This is the part that a finger presses to start a robot vacuum. It also glows: two green LEDs sit on the circuit board below it. Datum: the underside of the casing's deck, up positive.
- It moves in a 28.8 mm hole through the deck. The ring round the hole ends at 5.5 mm, and the cap should stand slightly above it.
- It must not come out upward.
- The board's top is at -5 mm. At its centre is a switch whose plunger ends at 0 and moves 0.3 mm. The resting cap must not touch it.
- A return spring, 17 mm outside with 0.9 mm wire, stands on the board round switch and LEDs and pushes up with 1 N.
- Board bosses and a prop under the deck limit the radius to 17.7 mm.
- Presses are often off centre, at about 3 N.
- Quantity: 60,000 a year.

Light has to pass and the skin takes daily presses, so the cap is moulded in dark tinted PC. It looks black until the LEDs light it.

It is 28.2 mm across, which leaves 0.3 mm all round, and its top is at 5.7 mm. A 32 mm flange, 1.2 mm thick, catches 1.6 mm of the deck's underside and holds the cap in.

The roof is 1.6 mm thick. From its middle a 3 mm stem reaches down to 0.4 mm above the plunger. The full stroke is therefore 0.4 + 0.3 = 0.7 mm, and the spring's push never loads the switch.

A ring 14.4 mm across and 3 mm deep under the roof fits inside the spring's 15.2 mm bore and keeps it centred. It can't hold the cap level when it is pressed near its edge: 1 N at 8 mm resists 8 N·mm, and 3 N at 12 mm gives 36 N·mm. The cap then tips about the far side of its flange. The stem still drops its 0.7 mm and closes the switch, at a tilt of 0.7 / 16, or 2.5°, which moves the cap's top 0.25 mm sideways, within the gap. The gate is on the flange, out of sight.

CAD program (CadQuery, mm):

```python
"""Button cap. z = 0 is the top of the flange, which stops against the deck."""

import math
import cadquery as cq

THIN = 1.6
RIB = 1.2
DEEP_DRAFT = 1.0
ROOT_R = 0.5  # at the roots of ribs and bosses; between walls an inside corner has half the wall
DECK_Z = 68
CAP_D, CAP_Z, CAP_FLANGE = 28.2, 73.7, 32
BUTTON_BOARD_Z = 63
TACT_H = 5
BUTTON_GAP = 0.4


def circle_at(radius, z):
    """Picks the circular edge of this radius at this height."""
    return lambda e: e.geomType() == "CIRCLE" and abs(e.radius() - radius) < 1e-3 and abs(e.Center().z - z) < 1e-3


BUTTON_SPRING = (17, 0.9, CAP_Z - THIN - BUTTON_BOARD_Z)

top, stem = CAP_Z - DECK_Z, BUTTON_BOARD_Z + TACT_H + BUTTON_GAP - DECK_Z
under = top - THIN
spigot = BUTTON_SPRING[0] - 2 * BUTTON_SPRING[1] - 0.8  # centres the spring
spigot_h = 3
lean = spigot_h * math.tan(math.radians(DEEP_DRAFT))

result = (
    cq.Workplane("XZ")
    .polyline([
        (0, stem), (1.5, stem), (1.6, under),
        (spigot / 2 - 1.1, under), (spigot / 2 - 1.1 + lean, under - spigot_h),
        (spigot / 2 - lean, under - spigot_h), (spigot / 2, under),
        (CAP_D / 2 - 1.4, under), (CAP_D / 2 - 1.3, -RIB),
        (CAP_FLANGE / 2, -RIB), (CAP_FLANGE / 2, 0),
        (CAP_D / 2, 0), (CAP_D / 2 - 0.1, top), (0, top),
    ])
    .close()
    .revolve(360, (0, 0), (0, 1))
)
result = result.edges().filter(circle_at(CAP_D / 2 - 1.4, under)).fillet(THIN / 2)
result = result.edges().filter(circle_at(CAP_D / 2, 0)).fillet(0.4)
result = result.edges().filter(circle_at(CAP_D / 2 - 0.1, top)).fillet(0.6)

roots = [circle_at(r, under) for r in (1.6, spigot / 2 - 1.1, spigot / 2)]
result = result.edges().filter(lambda e: any(root(e) for root in roots)).fillet(ROOT_R)
```
